- Guides a fixed toothed belt into the driven pulley of a moving carriage. One stands on each side of the pulley.
- The belt is 32 mm wide with high-flex steel cords. Its smooth back bears on this wheel over about 75 degrees.
- The pulley is 100 mm over its teeth. Its flanges are 108 mm across and keep the belt in line. Its centre is 98.5 mm from this wheel's.
- Datum: the middle of a fixed 20 mm axle, between plates 44.45 mm apart. Two 20 x 42 x 12 mm ball bearings have their outer faces 34 mm apart, with a 24 mm axle collar between them.
- Belt tension up to 2.6 kN at 1.5 m/s.
- Dry, dusty hall. 24 wheels a year.

The belt is bent backwards here, which is hard on its cords, so the wheel should be as large as the pulley allows. At 80 mm it passes the pulley's flanges with 4.5 mm to spare. That is still a tight bend, and belt life needs a test.

The pulley's flanges already guide the belt, so the face is plain. It is 34 mm wide for the 32 mm belt and leaves 5 mm to each plate.

Over 75 degrees of wrap, 2.6 kN of tension loads the wheel with 2 x 2.6 x sin 37.5° = 3.2 kN, or 1.6 kN per bearing. The seats are 41.97 mm for a press fit, since the outer rings turn under a load that stands still. A 37 mm bore between them leaves shoulders for the rings and clears the collar.

It is turned from 6061 bar and anodised.

The model, in FreeCAD:

```python
"""Travel idler."""

import FreeCAD as App
import Part
from FreeCAD import Vector

BEARING_OD = 42
BEARING_B = 12
TRAVEL_IDLER = 80
TRAVEL_IDLER_W = 34
IDLER_RIM = 2
IDLER_BORE = 37
BEARING_SEAT = BEARING_OD - 0.03
d = TRAVEL_IDLER
width = TRAVEL_IDLER_W
rim = 0

part = Part.makeCylinder(d / 2, width, Vector(0, 0, -width / 2))
if rim:
    rims = [Part.makeCylinder(d / 2 + rim, IDLER_RIM, Vector(0, 0, z))
            for z in (width / 2 - IDLER_RIM, -width / 2)]
    part = part.multiFuse(rims).removeSplitter()
for z in (width / 2 - BEARING_B, -width / 2):
    part = part.cut(Part.makeCylinder(BEARING_SEAT / 2, BEARING_B, Vector(0, 0, z)))
mouths = [e for e in part.Edges
          if isinstance(e.Curve, Part.Circle)
          and abs(e.Curve.Radius - BEARING_SEAT / 2) < 0.01
          and abs(e.CenterOfMass.z) > width / 2 - 1]
part = part.makeChamfer(0.5, mouths)
part = part.cut(Part.makeCylinder(IDLER_BORE / 2, width, Vector(0, 0, -width / 2)))

result = part
Part.show(result)
```
